Inside a planetary hub gear, two fixed walls must be kept exactly parallel, with their faces 12 mm apart. Three posts do it, six to a machine, 1,200 a year. They stand on a radius of 28.5 about the main axis, midway between three gears of 43 mm diameter whose centres lie on a radius of 25.2. One wall has an M4 thread at each post, the other a 4.5 mm countersunk hole in line with it. An M4 screw pulls with about 3 kN. It is warm and greasy in there, and there is no weather. Both walls come apart again when the gears are serviced.

The gears leave a free circle of 11 mm at each place. I take 10 mm bright bar of 6061-T6, which keeps 0.5 mm from the teeth, and drill it 4.5 so that the screw passes straight through from one wall to the other. There is no thread in the post to wear.

Inside the 0.3 mm chamfers the end face is 49 mm², so 3 kN presses with 61 MPa, well under the alloy's yield.

The length matters most: the three posts of one gear set how parallel the walls stand. They are faced to 12 mm at one stop setting, so that a set comes out alike. Both ends are the same, and the anodising is thin and even enough not to upset the length.

The part in build123d (millimetres):

```python
"""Carrier post, drawn about its own axis, not the hub's; z counts from the middle of the hub, so that the ends lie at 38 and 50."""

import math
from typing import NamedTuple
from build123d import *

CLEAR = {3: 3.4, 4: 4.5, 5: 5.5, 6: 6.6, 8: 9, 10: 10.5}  # clearance holes


class Turned(NamedTuple):
    """A piece round about z: its first face, the (diameter, far end) steps of its outside and its bore, and the (diameter, length) of a cone on the first face."""
    start: float
    outside: list
    bore: list = []
    edge: float = 0.5
    nose: tuple = ()


def sin(angle):
    return math.sin(math.radians(angle))


def cos(angle):
    return math.cos(math.radians(angle))


SHIELD_TO = 38
CARRIER_FROM = 50
CARRIER_POST = Turned(SHIELD_TO, [(10, CARRIER_FROM)], [(CLEAR[4], CARRIER_FROM)], 0.3)


def outline(corners):
    """A polygon of (x, y) or (x, y, corner radius)."""
    points, runs = [Vector(*c[:2]) for c in corners], []
    for k, corner in enumerate(corners):
        here = points[k]
        back, on = (points[k - 1] - here).normalized(), (points[(k + 1) % len(points)] - here).normalized()
        radius, half = corner[2] if len(corner) > 2 else 0, back.get_angle(on) / 2
        reach = radius * cos(half) / sin(half)
        runs.append((here + back * reach, here + (back + on).normalized() * (radius / sin(half) - radius), here + on * reach) if radius else (here,))
    edges = []
    for before, run in zip(runs[-1:] + runs, runs):
        if (run[0] - before[-1]).length > 1e-6:
            edges.append(Edge.make_line(before[-1], run[0]))
        if len(run) == 3:
            edges.append(Edge.make_three_point_arc(*run))
    face = Face(Wire(edges))
    return face if face.normal_at().Z > 0 else -face


def section(spec):
    """Half the section of a turned piece, as (radius, z), with its outer corners chamfered."""
    def steps(rows):
        ends = [spec.start] + [z for _, z in rows]
        return [(d / 2, z) for k, (d, _) in enumerate(rows) for z in ends[k:k + 2]]

    corners, points = steps(spec.outside) + steps(spec.bore or [(0, spec.outside[-1][1])])[::-1], []
    if spec.nose:
        corners[:1] = [(spec.nose[0] / 2, spec.start), (corners[0][0], spec.start + spec.nose[1])]
    for k, here in enumerate(corners):
        back, on = (Vector(*corners[(k + j) % len(corners)]) - Vector(*here) for j in (-1, 1))
        if here[0] > 0 and on.cross(back).Z > 0 and on.dot(back) == 0:
            size = min(spec.edge, back.length / 3, on.length / 3)
            points += [(here[0] + way.X * size, here[1] + way.Y * size) for way in (back.normalized(), on.normalized())]
        else:
            points.append(here)
    return points


def spin(points):
    """Revolves a half section of (radius, z) about z."""
    revolve(Plane.XZ * outline(points), Axis.Z)


def drill(rows):
    """Drills, taps and countersinks the piece; threads stand at their major diameter."""
    cutters = []
    for hole in rows:
        r = hole.d / 2
        mouth = [(r, 0)]
        if hole.tap:
            mouth = [(hole.tap / 2, 0), (hole.tap / 2, hole.tap_depth), (r, hole.tap_depth)]
        if hole.sink:
            mouth = [(hole.sink / 2, 0), (r, hole.sink / 2 - r)]
        shape = outline([(0, 0), *mouth, (r, hole.depth), (0, hole.depth + (0 if hole.flat else 0.6 * r))])
        cutters.append(Plane(hole.at, z_dir=hole.along).location * Solid.revolve(Plane.XZ * shape, 360, Axis.Z))
    if cutters:
        add(cutters, mode=Mode.SUBTRACT)


spec = CARRIER_POST
rows = ()

with BuildPart() as part:
    spin(section(spec))
    drill(rows)

result = part.part
```
